Cables enter a wall cabinet through a removable plate under its floor, and the joint between the two has to keep out dust and splashes (IP54, indoors, up to 40 °C). Design the seal for that joint.

Take the middle of the cable opening as the datum. The opening is 285 x 65 mm with 5 mm corners. The plate is 315 x 95 with 6 mm corners. Eight M4 screws join them, at x = ±50 and ±150, y = ±40. Each passes through a loose steel spacer, 8 mm in diameter and 2 mm high, which sets the gap between plate and floor.

The fitter lifts the plate from below with both hands, so seal and spacers must come up with it and stay in place. Per year we need 3,000.

The spacers fix the gap at 2 mm, so the seal only has to fill it. I use closed-cell EPDM sponge 3 mm thick, which is squeezed by a third. Closed cells don't soak up the splashes.

The frame follows the two neighbours: 285 x 65 mm inside, like the opening, and 315 x 95 outside, like the plate. That makes it 15 mm wide all round, and the screws run down its middle.

Its eight holes are 7.5 mm for spacers of 8 mm. The sponge grips them, and its adhesive side holds it to the plate, so everything goes up in one piece. Between each hole and the frame's edges at least 3.75 mm of sponge remain, enough to cut cleanly and to seal on both sides of the screw.

A steel-rule die cuts outline, opening and holes in one stroke from sheet.

The part in OpenSCAD (millimetres):

```openscad
// Gland gasket.

$fn = 96;

ENTRY = [285, 65];
ENTRY_LAP = 15;
ENTRY_SCREWS = [for (x = [-150, -50, 50, 150], y = [-40, 40]) [x, y]];
ENTRY_SEAL = 3;
SPACER = 8;

function grown(size, by) = [for (side = size) side + 2 * by];

inside = ENTRY;
width = ENTRY_LAP;
thickness = ENTRY_SEAL;
corner = 6;
screws = ENTRY_SCREWS;

module rounded_rectangle(size, r) {
    offset(r = r)
        square(grown(size, -r), center = true);
}

module gasket() {
    linear_extrude(height = thickness)
        difference() {
            rounded_rectangle(grown(inside, width), corner);
            rounded_rectangle(inside, corner / 2);
            for (place = screws)
                translate(place)
                    circle(r = SPACER / 2 - 0.25);  // grips its spacer
        }
}

gasket();
```
